A line-marking robot needs 200 right-hand body sides a year, each standing in rain and paint between a tail section 230 mm and a front wall 686 mm forward of the cover's rear face, from 48 mm above the ground to a deck's underside at 239.5 mm. A 200 × 50 mm wheel with its axle 530 mm forward and 100 mm high must come out sideways through it, after which a separate cover closes the hole; a paint filter 64 mm wide, from 89 to 174 mm high and centred 304 mm forward, must also come out by hand, through an opening that a hatch closes with two M5 thumb screws 142 mm apart, one above the other. A cross wall meets the inside at 376 mm. The front wall ends 25 mm short of the body's corner, and the plate helps to carry 200 N when the front is lifted.

The side is flat and takes light loads, so 2.5 mm 5052 sheet, laser-cut and bent once, is enough. The single bend makes a 25 mm return at the front corner. It fills the space beside the front wall and stiffens the edge where the lifting load arrives.

The wheel arch has a 103 mm radius about the axle and is open below, which gives the tyre 3 mm all round. A strip 36.5 mm high remains above it for the weld to the deck. Four 4.5 mm holes around the arch take the wheel cover's screws.

The filter's window is 104 mm long and 118 mm high. It leaves 20 mm for fingers at each end of the filter and at least 16 mm above and below. It ends at 356 mm, so the cross wall meets solid sheet. Holes for M5 clinch nuts lie 71 mm above and below its centre.

The part in FreeCAD (millimetres):

```python
"""Right plate."""

import math
import FreeCAD as App
import Part
from FreeCAD import Vector

BODY_T = 2.5
CLEAR = {3: 3.4, 4: 4.5, 5: 5.5, 6: 6.6}  # clearance holes
CLINCH = {3: (4.2, 6.3, 1.5), 4: (5.4, 7.9, 2), 5: (6.4, 8.7, 2), 6: (8.7, 11, 4)}  # hole, body, height
BODY_KINK = 230
BODY_Y1 = 686
BODY_HALF = 205
DECK_Z = 242
SKIRT_Z = 48
WALL_Z = DECK_Z - BODY_T
CORNER_RETURN = 25
ARCH_R = 103
ARCH_HOLES = ((42, 111), (-100, 85))
AXLE_Y = 530
AXLE_Z = 100
FILTER_Y = 304
SERVICE_Z, SERVICE_SIZE, SERVICE_LAP = 131, (104, 118), 12  # the filter's hatch
RIGHT = Vector(1, 0, 0)
BOTH = (-1, 1)

SERVICE_SCREWS = [(FILTER_Y, SERVICE_Z + s * (SERVICE_SIZE[1] / 2 + SERVICE_LAP)) for s in BOTH]
ARCH_SCREWS = [(AXLE_Y + s * aside, AXLE_Z - down) for down, aside in ARCH_HOLES for s in BOTH]


def folded(t):
    """Folded sheet: the side wall and its corner return, joined by one bend."""
    r = t  # inside bend radius
    x, y = BODY_HALF - r - t, BODY_Y1 - r - t  # bend axis

    def on_bend(radius, angle):
        a = math.radians(angle)
        return Vector(x + radius * math.cos(a), y + radius * math.sin(a), SKIRT_Z)

    tip = BODY_HALF - CORNER_RETURN
    outer_start = Vector(BODY_HALF, BODY_KINK, SKIRT_Z)
    inner_start = Vector(BODY_HALF - t, BODY_KINK, SKIRT_Z)
    outer_tip = Vector(tip, BODY_Y1, SKIRT_Z)
    inner_tip = Vector(tip, BODY_Y1 - t, SKIRT_Z)
    profile = Part.Wire([
        Part.LineSegment(outer_start, on_bend(r + t, 0)).toShape(),
        Part.Arc(on_bend(r + t, 0), on_bend(r + t, 45), on_bend(r + t, 90)).toShape(),
        Part.LineSegment(on_bend(r + t, 90), outer_tip).toShape(),
        Part.LineSegment(outer_tip, inner_tip).toShape(),
        Part.LineSegment(inner_tip, on_bend(r, 90)).toShape(),
        Part.Arc(on_bend(r, 90), on_bend(r, 45), on_bend(r, 0)).toShape(),
        Part.LineSegment(on_bend(r, 0), inner_start).toShape(),
        Part.LineSegment(inner_start, outer_start).toShape(),
    ])
    return Part.Face(profile).extrude(Vector(0, 0, WALL_Z - SKIRT_Z))


def holes(d, places, depth=6):
    return [Part.makeCylinder(d / 2, 2 * depth, Vector(BODY_HALF - depth, y, z), RIGHT) for y, z in places]


def window(y, z, w, h, r, depth=6):
    box = Part.makeBox(2 * depth, w, h, Vector(BODY_HALF - depth, y - w / 2, z - h / 2))
    corners = [e for e in box.Edges if e.BoundBox.XLength > depth]
    return box.makeFillet(r, corners)


def wheel_arch(depth=6):
    x = BODY_HALF - depth
    aft, fore = AXLE_Y - ARCH_R, AXLE_Y + ARCH_R
    a, b = Vector(x, aft, 0), Vector(x, aft, AXLE_Z)
    c, d = Vector(x, fore, AXLE_Z), Vector(x, fore, 0)
    outline = Part.Wire([
        Part.LineSegment(a, b).toShape(),
        Part.Arc(b, Vector(x, AXLE_Y, AXLE_Z + ARCH_R), c).toShape(),
        Part.LineSegment(c, d).toShape(),
        Part.LineSegment(d, a).toShape(),
    ])
    return Part.Face(outline).extrude(RIGHT * (2 * depth))


plate = folded(BODY_T)
plate = plate.cut(wheel_arch())
plate = plate.cut(holes(CLEAR[4], ARCH_SCREWS))
plate = plate.cut(window(FILTER_Y, SERVICE_Z, *SERVICE_SIZE, 10))
plate = plate.cut(holes(CLINCH[5][0], SERVICE_SCREWS))

result = plate.removeSplitter()
Part.show(result)
```
